- Covers the bare end of a steel ballast rod at the back of a pool cleaner, and catches the cleaner if it tips backward.
- Datum: the rod's axis where it leaves its boss, 60 mm above the floor and 89 mm behind the cleaner's centre. The rod rises backward at 45°.
- Rod: 30 mm stands free, 12 mm across and tapering to 11.4 mm, with a groove 4 mm wide and 10.6 mm across, 20 mm up. The other half is alike, and is glued into the boss once the tail is on.
- Boss: 16.8 mm across, flush with the datum.
- A tube socket of 17.6 mm radius runs parallel above the rod, its axis 25.2 mm away. Lower than 31 mm up the rod it narrows, and at the datum its underside lies about 1 mm farther from the rod. The tail must not turn on the rod.
- Below lies a soft skirt, about 14 mm high there. If the cleaner tips about its sole's edge, 58 mm behind the centre, the tail should touch the skirt within 15°.
- It may touch a vinyl liner or a hand. Pool water and sun. 50,000 a year.

It lands on a soft skirt, perhaps on vinyl, and has to hide steel, so I mould it in TPU directly over the rod. The plastic fills the rod's groove, and the tail can't be pulled off.

The sleeve matches the boss at 16.8 mm and is 34 mm long, which leaves 4 mm over the rod's end. One side is hollowed to 17.8 mm radius about the tube socket's axis. That saddle lies 0.2 mm off the socket near the sleeve's upper end, and over 1 mm off it at the datum. Its upper part stops the tail from turning.

A blade reaches about 72 mm out from the rod's axis and widens to 23 mm near its end. Two round toes hang under it. The rear one ends about 33 mm above the floor and 152 mm behind the centre, some 19 mm over the skirt, so it touches after about 12° of tipping.

The mould parts on the plane of symmetry and grips the rod by its bare half.

CAD program (CadQuery, mm):

```python
"""Tail. The origin is the datum; z runs up the rod's axis, and x toward the tube socket."""

from math import atan2, cos, degrees, hypot, radians, sin, tan
import cadquery as cq

BORE_DRAFT = 0.6
PLAY = 0.2  # clearance of small moulded faces
LEAD_IN = 0.8  # chamfer on the steel weights
TUBE_PITCH = 42.6
SOCKET_R = 17.6
TAIL_AT, TAIL_R, TAIL_SLEEVE, TAIL_BLEND = (-46.5, 0, 80), 8.4, 34, 1
BALLAST_D, BALLAST_SUNK = 12, 30
GROOVE_AT, GROOVE_W, GROOVE_D = 20, 4, 10.6  # one keys the adhesive and the other the tail
TAIL_BLADE = [(0, 26, 0, 7, 4.2), (-14, 32, 0, 6, 4.2), (-29, 32, 0, 5, 4.6), (-42, 34, 18, 4, 7), (-54, 40, 33, 4, 10.5), (-64, 46.5, 33, 4, 11.5), (-70, 50.4, 33, 3.4, 9), (-72.5, 52, 33, 1.4, 3.5)]
TOES, TOE_T, TOE_BLEND = [((-35, 26), (-43, 20.5), 8), ((-50, 30), (-58, 30), 7)], 7, 2


def toward(angle):
    """The unit vector in the plane of symmetry that is turned by the angle from x toward -z."""
    return cq.Vector(cos(radians(angle)), 0, -sin(radians(angle)))


FAR = 200


def blended(body, other, radius):
    """The union of two solids, with a fillet along the edges where they meet."""

    def shared(edge):
        middle = cq.Vertex.makeVertex(*edge.positionAt(0.5).toTuple())
        return all(middle.distance(part.val()) < 0.01 for part in (body, other))

    return body.union(other).edges().filter(shared).fillet(radius)


def ballast_r(z):
    """The ballast's radius at a distance from its middle: it tapers to both ends, and so fits its drafted pocket either way round."""
    return BALLAST_D / 2 - abs(z) * tan(radians(BORE_DRAFT))


def ballast_casing(end):
    """The round casing of the ballast, from its mouth at z = 0 to its blunt end."""
    return cq.Workplane("XY").circle(TAIL_R).extrude(end).faces(">Z").edges().fillet(4)


def ballast_profile():
    """The grooved ballast as rows of (radius, height), from one end of its axis round to the other."""
    shoulder = BALLAST_SUNK - LEAD_IN
    low, high = GROOVE_AT - GROOVE_W / 2, GROOVE_AT + GROOVE_W / 2
    groove = [(ballast_r(low), low), (GROOVE_D / 2, low), (GROOVE_D / 2, high), (ballast_r(high), high)]
    end = groove + [(ballast_r(shoulder), shoulder), (ballast_r(shoulder) - LEAD_IN, BALLAST_SUNK), (0, BALLAST_SUNK)]
    return [(r, -z) for r, z in reversed(end)] + [(ballast_r(0), 0)] + end


def make_ballast():
    return cq.Workplane("XZ").polyline(ballast_profile()).close().revolve(360, (0, 0), (0, 1))


def make_blade():
    """The loft through the blade's elliptical sections."""
    sections = []
    for x, z, rise, thick, wide in TAIL_BLADE:
        plane = cq.Plane(origin=(x, 0, z), xDir=(sin(radians(rise)), 0, cos(radians(rise))), normal=-toward(rise))
        stretch = cq.Matrix([[thick, 0, 0, 0], [0, wide, 0, 0], [0, 0, 1, 0]])
        circle = cq.Edge.makeCircle(1, cq.Vector(0, 0, 0), cq.Vector(0, 0, 1))
        sections.append(cq.Wire.assembleEdges([circle.transformGeometry(stretch)]).moved(plane.location))
    return cq.Workplane(obj=cq.Solid.makeLoft(sections))


def make_toe(root, tip, radius):
    """A rounded slot from root to tip, centred on the plane of symmetry."""
    dx, dz = tip[0] - root[0], tip[1] - root[1]
    return (
        cq.Workplane("XZ", origin=(0, TOE_T / 2, 0))
        .center((root[0] + tip[0]) / 2, (root[1] + tip[1]) / 2)
        .slot2D(hypot(dx, dz) + 2 * radius, 2 * radius, degrees(atan2(dz, dx)))
        .extrude(TOE_T)
        .faces("|Y")
        .edges()
        .fillet(TOE_T / 2 - 0.3)
    )


def make_tail():
    """A soft blade with two toes, moulded over the upper half of the ballast."""
    tail = blended(make_blade(), ballast_casing(TAIL_SLEEVE), TAIL_BLEND)
    for root, tip, radius in TOES:
        tail = blended(tail, make_toe(root, tip, radius), TOE_BLEND)
    # A saddle against the lower socket keeps the tail from turning
    socket = cq.Workplane("XY", origin=(-TUBE_PITCH / 2 - TAIL_AT[0], 0, 0)).cylinder(FAR, SOCKET_R + PLAY)
    return tail.cut(socket).cut(make_ballast())


result = make_tail()
```
